Datum: the face on the motor housing, z = 0, rearward positive; angles from the cable side.
- Closes a servo motor's rear, holds its rear bearing, carries encoder and power outlet.
- Housing at z = 0 and encoder cover at z = 8.5: 36 mm bores, 2.7 mm deep, 35 x 0.7 O-rings.
- Bearing 6 x 17 x 6 at z = 3 to 9, without end play: 24 N radial, 57 N rearward.
- M3 tie-screw heads seat at z = 6.5, radius 23, 45° and 225°.
- Motor frame: 40 mm square, its corners at 135° and 315° cut away behind the mounting holes, which lie at radius 23.
- Encoder base: seat at z = 11, 14 mm bore, M2 at radius 13, 45° and 225°.
- Cover screws: M2, radius 14.5, 90° and 270°.
- Power outlet: pad 21.5 mm from the axis, centred at z = 4.25; 4.8 mm cable hole, M2 at ±8.5 mm.
- Earth lug: M2.5, 6 mm wide, radius 13.3, 247°, motor side.
- Coil insulation, 33.5 mm across, reaches z = 1.7; a wire guard with a 21.2 mm bore surrounds the bearing's boss.
- 95 °C; 20,000 a year.

So many seats at different heights point to a casting. A380 is die cast, then turned from both sides so that bearing and both spigots run true to each other.

The bearing's bore is 17.02 mm, which leaves a film for retaining compound. A lip with a 14 mm opening takes the rearward thrust, and a groove in front holds a snap ring. The lip's opening also centres the encoder base. The boss is 20.4 mm across at its end, to enter the wire guard.

A ring pocket, cored from the motor side to z = 6.5, gives the wires room and leaves a 4.5 mm web, enough for the M2 threads. The front spigot is bored to 33.7 mm past the insulation.

The earth lug gets a spot-faced seat, 6.4 mm across and raised 0.3 mm, so it lies on clean, flat metal. The outlet pad is cast 0.6 mm proud and milled, since rubber seals on it.

The model, in CadQuery:

```python
"""Rear shield."""

from math import cos, radians, sin, sqrt, tan
import cadquery as cq

FRAME = 40
CORNER_R = 1.5
RELIEF_R = 4
RELIEF_AT = 12.3
BOLT_CIRCLE = 46
MOUNT_ANGLE, TIE_ANGLE = 135, 45
FRONT_L = 8
HOUSING_L = 38
REAR_L = 8.5
REAR_X = FRONT_L + HOUSING_L
DRAFT, CORE_DRAFT = 1, 3
LEAD_IN = 0.3
SLIP = 0.03  # play of a spigot in its bore
BORE = 36  # of housing and encoder cover, which take the two spigots
SPIGOT_L, SPIGOT_ID = 2.5, 33
ORING_ID = 35
GROOVE_D, GROOVE_W, GROOVE_AT = ORING_ID, 1.1, 0.6
RIM_ROOM_D, RIM_ROOM_DEPTH = 33.7, 4.7  # the front spigot is bored to clear the coils' insulation, and leaves the coils 1.5 of air
REAR_BOSS_D, REAR_BOSS_END, REAR_POCKET = 20.4, 0.9, 6.5
REAR_LIP_D = 14
POCKET_R, ROOT_R = 0.8, 0.5
TIE_SEAT = 6.5
TIE_HOLE = 3.4
COVER_SCREW_R = 14.5
COVER_SCREW_ANGLE = 90
EARTH_R = 13.3
EARTH_ANGLE = 247
EARTH_SEAT_D, EARTH_SEAT_H = 6.4, 0.3  # a raised, spot-faced seat for the 6 mm lug
EARTH_SEAT = REAR_POCKET - EARTH_SEAT_H
PAD_STOCK = 0.6
PAD_W = 22
POWER_PAD = 21.5  # holds its outlet clear of housing and cover
OUTLET_PITCH = 17
POWER_X = REAR_X + REAR_L / 2
CABLE_HOLE = 4.8  # only the cores pass the wall, in the bush's neck
OUTLET_TAP, OUTLET_DRILL = 4.1, 4.7  # depths
REAR_BEARING = (6, 17, 6, 9.5, 9.9)  # 606, the located one: C 2260 N, 31,000 h at 5000 rpm under both rated loads and the preload
REAR_SEAT_D = REAR_BEARING[1] + 0.02  # the outer ring is bonded in, so it has no end play and cannot creep
REAR_BEARING_X = 49
HUB_X = REAR_BEARING_X + REAR_BEARING[2]
REAR_CLIP_D = 17.8
CLIP_GROOVE_W = 1.1
BASE_SCREW_R, BASE_SCREW_ANGLE = 13, 45


def polar(radius, angle):
    return radius * cos(radians(angle)), radius * sin(radians(angle))


def opposite(radius, angle):
    """Two points across the axis from each other."""
    return [polar(radius, angle), polar(radius, angle + 180)]


def lean(height, angle=DRAFT):
    return height * tan(radians(angle))


def section(*points):
    """Half section through the axis, from (radius, z) corners."""
    return cq.Workplane("XZ").polyline(points).close()


def reliefs(angle):
    """Centres of the room for screw heads in two opposite corners."""
    return opposite((RELIEF_AT + FRAME / 4) * sqrt(2), angle)


def body_outline():
    """The square frame, relieved behind the two mounting holes."""
    inside = RELIEF_AT + 1
    return (
        cq.Sketch()
        .rect(FRAME, FRAME)
        .push(reliefs(MOUNT_ANGLE))
        .rect(FRAME / 2, FRAME / 2, mode="s")
        .reset()
        .vertices(cq.selectors.BoxSelector((-inside, -inside, -1), (inside, inside, 1)))
        .fillet(RELIEF_R)
        .reset()
        .vertices("<X or >X or <Y or >Y")
        .fillet(CORNER_R)
        .reset()
    )


def cast_frame(length):
    """The frame's outline as a shield has it, drafted toward the rear."""
    return cq.Workplane("XY").placeSketch(body_outline()).extrude(length, taper=DRAFT)


def spigot(shoulder, way):
    """Outer edge of a spigot with its O-ring groove, from the shoulder to the tip."""
    r, root = (BORE - SLIP) / 2, GROOVE_D / 2
    edge = [(r, 0), (r, GROOVE_AT), (root, GROOVE_AT), (root, GROOVE_AT + GROOVE_W), (r, GROOVE_AT + GROOVE_W),
            (r, SPIGOT_L - LEAD_IN), (r - LEAD_IN, SPIGOT_L)]
    return [(radius, shoulder + way * z) for radius, z in edge]


def cored_pocket(boss_d, boss_end, mouth, floor):
    """The cast ring pocket between a shield's bearing boss and its spigot."""
    inner = boss_d / 2 + lean(abs(floor - boss_end), CORE_DRAFT)
    taper = lean(abs(floor - mouth), CORE_DRAFT)
    return (
        section((inner - taper, mouth), (inner, floor), (SPIGOT_ID / 2 - taper, floor), (SPIGOT_ID / 2, mouth))
        .revolve()
        .faces(">Z")
        .edges()
        .fillet(POCKET_R)
    )


def blind_tap(d, pitch, tapped, drilled):
    """A blind tapped hole from z = 0 down, with its drill's point."""
    core = (d - pitch) / 2
    return section((0, 0), (d / 2, 0), (d / 2, -tapped), (core, -tapped), (core, -drilled), (0, -drilled - lean(core, 20))).revolve()


def outlet_face(pad, z=0):
    """The milled pad under a cable outlet."""
    return cq.Workplane("YZ", origin=(pad, 0, z))


def rim_room(tip, way):
    """Section of the bore in a spigot that takes the insulators' rim; way points into it."""
    r, floor = RIM_ROOM_D / 2, tip + way * RIM_ROOM_DEPTH
    return section((r - 1, tip), (r + LEAD_IN, tip), (r, tip + way * LEAD_IN), (r, floor), (r - 1, floor))


def rear_shield_block(length):
    """The rear shield's drafted outside: frame, outlet pad and the seats of the tie screws."""
    pad_l = POWER_PAD + PAD_STOCK
    pad = cq.Workplane("XY").center(pad_l / 2, 0).rect(pad_l, PAD_W).extrude(length, taper=DRAFT)
    seats = (
        cq.Workplane("XY", origin=(0, 0, TIE_SEAT))
        .pushPoints(reliefs(TIE_ANGLE))
        .rect(FRAME / 2, FRAME / 2)
        .extrude(REAR_L)
        .edges("|Z")
        .fillet(RELIEF_R)
    )
    return (
        cast_frame(length)
        .union(pad)
        .cut(seats)
        .edges()
        .filter(lambda e: abs(e.Center().z - TIE_SEAT) < 0.01
                and min(abs(e.Center().x), abs(e.Center().y)) < RELIEF_AT + RELIEF_R / 2)
        .fillet(ROOT_R)
    )


def earth_boss():
    """The earth lug's seat as cast, on the floor of the rear shield's pocket."""
    height, top = EARTH_SEAT_H + PAD_STOCK, EARTH_SEAT_D / 2 - 0.1
    foot = cq.Vector(*polar(EARTH_R, EARTH_ANGLE), REAR_POCKET - height)
    return cq.Workplane(obj=cq.Solid.makeCone(top, top + lean(height, CORE_DRAFT), height, foot, cq.Vector(0, 0, 1)))


def bore_down(d, depth, z, at=(0, 0)):
    """A cylinder from z down."""
    return cq.Workplane("XY", origin=(*at, z)).circle(d / 2).extrude(-depth)


seat, lip, top = REAR_SEAT_D / 2, REAR_LIP_D / 2, REAR_L + SPIGOT_L
clip, floor = REAR_BEARING_X - REAR_X, HUB_X - REAR_X

part = (
    rear_shield_block(REAR_L)
    .cut(outlet_face(POWER_PAD).rect(2 * FRAME, 2 * FRAME).extrude(FRAME))
    .union(section((0, 0), *spigot(0, -1), (0, -SPIGOT_L)).revolve())
    .union(section((0, REAR_L), *spigot(REAR_L, 1), (0, top)).revolve())
    .cut(cored_pocket(REAR_BOSS_D, REAR_BOSS_END, -SPIGOT_L, REAR_POCKET))
    .cut(bore_down(REAR_BOSS_D + 2, REAR_L, REAR_BOSS_END))
    .cut(rim_room(-SPIGOT_L, 1).revolve())
    .union(earth_boss())
    .cut(bore_down(EARTH_SEAT_D, REAR_L, EARTH_SEAT, polar(EARTH_R, EARTH_ANGLE)))
)

bearing_bore = section((0, REAR_BOSS_END), (seat + LEAD_IN, REAR_BOSS_END), (seat, REAR_BOSS_END + LEAD_IN), (seat, floor), (lip, floor),
                       (lip, top - LEAD_IN), (lip + LEAD_IN, top), (0, top)).revolve()
part = part.cut(bearing_bore).cut(bore_down(REAR_CLIP_D, CLIP_GROOVE_W, clip))

part = (
    part.copyWorkplane(cq.Workplane("XY", origin=(0, 0, top)))
    .pushPoints(opposite(BOLT_CIRCLE / 2, TIE_ANGLE))
    .hole(TIE_HOLE)
    .pushPoints(opposite(COVER_SCREW_R, COVER_SCREW_ANGLE))
    .hole(2)  # M2
    .pushPoints(opposite(BASE_SCREW_R, BASE_SCREW_ANGLE))
    .hole(2)  # M2
    .pushPoints([polar(EARTH_R, EARTH_ANGLE)])
    .hole(2.5)  # M2.5
)

tap = blind_tap(2, 0.4, OUTLET_TAP, OUTLET_DRILL).val()
result = (
    part.copyWorkplane(outlet_face(POWER_PAD, POWER_X - REAR_X))
    .pushPoints([(0, 0)])
    .hole(CABLE_HOLE, POWER_PAD - SPIGOT_ID / 2 + 1.5)
    .pushPoints([(-OUTLET_PITCH / 2, 0), (OUTLET_PITCH / 2, 0)])
    .cutEach(lambda loc: tap.moved(loc), True)
)
```
